A pool robot crawls on two endless tracks, one a side, which also carry the drive between the wheels. The motor turns the right front wheel; the right track takes the drive back to the rear wheels, which turn as one, and the left track takes it forward to the left front wheel.

Each track runs on two grooved wheels:
- Axles 327.6 mm apart horizontally, the rear one 35.7 mm lower.
- 42 and 20 grooves at a pitch of 10.2 mm; rim radii 67.5 and 31.8 mm.
- Grooves 6 mm wide at the mouth, 3.8 mm at the floor, 5 mm deep. They run from the wheel's inner edge 21.5 mm outward to a flange just below the rim.

Across its width it has room from 4 mm inside that edge to 38 mm outside it. There is no tensioner, and the axles are fixed.

Pull: 165 N rated, 196 N at the motor's peak. It grips wet tile, liner and concrete, on floor and wall, in chlorinated water. Need: 200,000 a year.

With fixed axles the loop itself has to stay taut. I make it 96 pitches long, 979 mm, so that the wheels hold it 0.6 mm out in radius. That stretches it 0.4%, which TPU does elastically, but it keeps the loop taut only under a light pull. At 95 Shore A, with a modulus of about 60 MPa, 0.4% puts 20 N into each run of the 35 x 2.5 mm belt, so beyond 40 N one run goes slack. At 196 N the other stretches 3.7%, or 12 mm, and the wheels take up only 4 mm of that. The teeth alone then keep the track in step with its wheels. Before the mould is cut, a sample must pull 196 N both ways without jumping a groove; if it jumps, the belt needs a cord.

The belt is 35 x 2.5 mm. At the 196 N peak it carries 2.2 MPa. The teeth are 4 mm high and 21 mm wide, which leaves 1 mm at the groove's floor and keeps them clear of the flange. One end of each is bevelled, to lead it into its groove when the track is pushed on sideways.

Outside there is one lug to every two teeth, 48 in all, 3.5 mm high with a groove along the tip that gives two edges to bite.

The teeth sit toward one edge. Turned over, the same loop fits the other side, so one mould serves both. It is moulded in the shape that it has on its wheels.

CAD program (CadQuery, mm):

```python
"""Track. One for both sides, turned over for the left. x runs from the front axle to the rear one, y up from the tips of the lower lugs;
z = 0 is the middle of its width, z points to the robot's middle, and the wheels' inner edge lies at z = 16.5. It is moulded as it lies on its wheels, not as a ring"""

import math
import cadquery as cq

TRACK_PITCH = 10.2
TRACK_TEETH, FRONT_TEETH, REAR_TEETH = 96, 42, 20
BELT, LUG_HEIGHT, TOOTH_HEIGHT = 2.5, 3.5, 4
TRACK_WIDTH = 35
TOOTH_WIDTH = 21
FRONT_R, REAR_R = (n * TRACK_PITCH / math.tau for n in (FRONT_TEETH, REAR_TEETH))
FRONT_Z, REAR_Z = (r + BELT / 2 + LUG_HEIGHT for r in (FRONT_R, REAR_R))
WHEELBASE = 327.6
TRACK_SLOPE = 2 * math.atan((FRONT_R - REAR_R) / WHEELBASE)
TRACK_PHASE = (24 * TRACK_PITCH - FRONT_R * (math.pi + TRACK_SLOPE)) / 2
LEAD_IN = 1.2  # half the height and length of the bevel on each tooth's end
PANEL_LENGTH = math.hypot(WHEELBASE, FRONT_Z - REAR_Z)


def polar(r, degrees, x=0, y=0):
    return (x + r * math.cos(math.radians(degrees)), y + r * math.sin(math.radians(degrees)))


def on_track(s):
    """The place at s along the track's pitch line, from under the front axis rearward; its y points into the loop."""
    rear_wrap = REAR_R * (math.pi - TRACK_SLOPE)
    length = 2 * WHEELBASE + rear_wrap + FRONT_R * (math.pi + TRACK_SLOPE)
    s = s * length / (TRACK_TEETH * TRACK_PITCH) % length
    if s < WHEELBASE:
        centre, r, turn, run = (0, FRONT_Z, 0), FRONT_R, 0, s
    elif s < WHEELBASE + rear_wrap:
        centre, r, turn, run = (WHEELBASE, REAR_Z, 0), REAR_R, (s - WHEELBASE) / REAR_R, 0
    elif s < 2 * WHEELBASE + rear_wrap:
        centre, r, turn, run = (WHEELBASE, REAR_Z, 0), REAR_R, math.pi - TRACK_SLOPE, s - WHEELBASE - rear_wrap
    else:
        centre, r, turn, run = (0, FRONT_Z, 0), FRONT_R, (s - length) / FRONT_R, 0
    return cq.Location(centre, (0, 0, 1), math.degrees(turn)) * cq.Location((run, -r, 0))


LINE_OF_CENTRES = cq.Plane(
    origin=(0, FRONT_Z, 0),
    xDir=(math.cos(TRACK_SLOPE / 2), -math.sin(TRACK_SLOPE / 2), 0),
    normal=(0, 0, 1),
)


def track_loop(out):
    """Two circles on the line of centres, and their tangents, filled over the track's width."""
    front, rear = FRONT_R + out, REAR_R + out
    a = math.degrees(math.acos((front - rear) / PANEL_LENGTH))
    return (
        cq.Workplane(LINE_OF_CENTRES)
        .workplane(offset=-TRACK_WIDTH / 2)
        .moveTo(*polar(front, a))
        .threePointArc((-front, 0), polar(front, -a))
        .lineTo(*polar(rear, -a, PANEL_LENGTH))
        .threePointArc((PANEL_LENGTH + rear, 0), polar(rear, a, PANEL_LENGTH))
        .close()
        .extrude(TRACK_WIDTH)
    )


half, top, tip, short = TRACK_WIDTH / 2, -BELT / 2 - LUG_HEIGHT, BELT / 2 + TOOTH_HEIGHT, TOOTH_WIDTH / 2
lug = (
    cq.Workplane("XY")
    .workplane(offset=-half)
    .polyline([(-3.8, -0.6), (-1.3, top), (-0.6, top), (0, top + 0.7), (0.6, top), (1.3, top), (3.8, -0.6)])
    .close()
    .extrude(TRACK_WIDTH)
    .intersect(
        cq.Workplane("YZ")
        .workplane(offset=-5)
        .polyline([(0, -half), (-BELT / 2, -half), (top, 1.5 - half), (top, half - 1.5), (-BELT / 2, half), (0, half)])
        .close()
        .extrude(10)
    )
)
tooth = (
    cq.Workplane("XY")
    .workplane(offset=-short)
    .polyline([(-1.9, 0.6), (1.9, 0.6), (1, tip), (-1, tip)])
    .close()
    .extrude(TOOTH_WIDTH)
    .intersect(
        cq.Workplane("YZ")
        .workplane(offset=-5)
        .polyline([(0, -short), (tip - 2 * LEAD_IN, -short), (tip, 2 * LEAD_IN - short), (tip, short), (0, short)])
        .close()
        .extrude(10)
    )
    .translate((0, 0, half - 0.5 - short))
)

places = [on_track(TRACK_PHASE + k * TRACK_PITCH) for k in range(TRACK_TEETH)]
lugs = cq.Workplane("XY").pushPoints(places[::2]).eachpoint(lambda p: lug.val().moved(p), True)
teeth = cq.Workplane("XY").pushPoints(places).eachpoint(lambda p: tooth.val().moved(p), True)

result = track_loop(BELT / 2).cut(track_loop(-BELT / 2)).union(lugs).union(teeth)
```
